This upright wall joins a stacker's lifting mast to its welded chassis. Datum: y = 0 on the centre plane, z = 0 at the floor, x aft from the wall's front face.

- Join side plates with inner faces at y = ±392 and a floor plate with its top at z = 60. Stay below z = 644, where the corner caps on the side plates reach over the wall.
- Take eight M16 mast bolts at y = ±362, z = 88, 152, 468 and 532. At worst the upper four pull forward with 39 kN, the lower four push back equally, and all share 19 kN downward.
- Pass hoses and leads in 24 mm bushes at (±366, 275), (±290, 595) and (100, 175).
- Hold a hose block by one M8 screw at (120, 330).
- Catch the lid's latch: an 18 mm wide cam at z = 623 to 631, swinging in at radius 44 about an axis at x = 43 that leans 13° forward.
- Indoor use; 200 a year.

The mast's pull decides the thickness. Each side takes 19.5 kN on bolts 30 mm from the side plate, a moment of 585 N m. Over about 124 mm of 12 mm plate, that gives 197 MPa. An 8 mm wall would reach 442 MPa, so I choose 12 mm S355.

The wall is a flat laser-cut rectangle, 784 mm wide, filling the space between the side plates. It runs from z = 60 to 642, so it can be welded along the floor and both sides and still clears the corner caps.

The mast bolts get 17.5 mm clearance holes, which forgive welding error between the two frames. The hose block's M8 thread is cut straight into the plate. The latch gets a slot 90 mm wide and 17 mm high, so the cam can swing in sideways; the strip left above it holds the lid down.

The model, in CadQuery:

```python
"""Front wall, drawn flat: x, y and z here are the brief's y, z and x."""

import cadquery as cq

HALF, SIDE_T = 400, 8  # half the body's width
INSIDE = HALF - SIDE_T
FLOOR_Z, FLOOR_T = 50, 10
FLOOR = FLOOR_Z + FLOOR_T
FRONT_WALL_T = 12
RAM_Y = 366
RAM_FOOT = 250
CLEAR = {3: 3.4, 4: 4.5, 5: 5.5, 6: 6.6, 8: 9, 10: 11, 12: 13.5, 16: 17.5}
CABLE_HOLE = 24


def grid(xs, ys):
    return [(x, y) for x in xs for y in ys]


def corners(dx, dy):
    return grid((-dx / 2, dx / 2), (-dy / 2, dy / 2))


TIE_H = 120
TIE_HOLES, TIE_Z = corners(2 * (INSIDE - 30), 64), (FLOOR + TIE_H / 2, 500)  # the mast's bolts sit close to the side plates, and its lower tie stands on the floor plate
TIE_BOLTS = [(y, z + up) for z in TIE_Z for y, up in TIE_HOLES]
PORT_Z, LOOM_Y, LOOM_Z, LOW_CABLE = RAM_FOOT + 25, 290, 595, (100, 175)
TEE_Y, TEE_Z = 120, 330


def make_front_wall():
    # takes the lid's latch
    latch = (
        cq.Workplane("XY", origin=(0, 615, -1))
        .box(90, 632 - 615, 21, centered=(True, False, False))
        .edges("|Z")
        .fillet(3)
    )
    return (
        cq.Workplane("XY", origin=(0, FLOOR, 0))
        .box(2 * INSIDE, 642 - FLOOR, FRONT_WALL_T, centered=(True, False, False))
        .faces(">Z")
        .workplane(origin=(0, 0, 0))
        .pushPoints(TIE_BOLTS)
        .hole(CLEAR[16])
        .pushPoints([(-RAM_Y, PORT_Z), (RAM_Y, PORT_Z), (-LOOM_Y, LOOM_Z), (LOOM_Y, LOOM_Z), LOW_CABLE])
        .hole(CABLE_HOLE)
        .pushPoints([(TEE_Y, TEE_Z)])
        .hole(8)
        .cut(latch)
    )


result = make_front_wall()
```
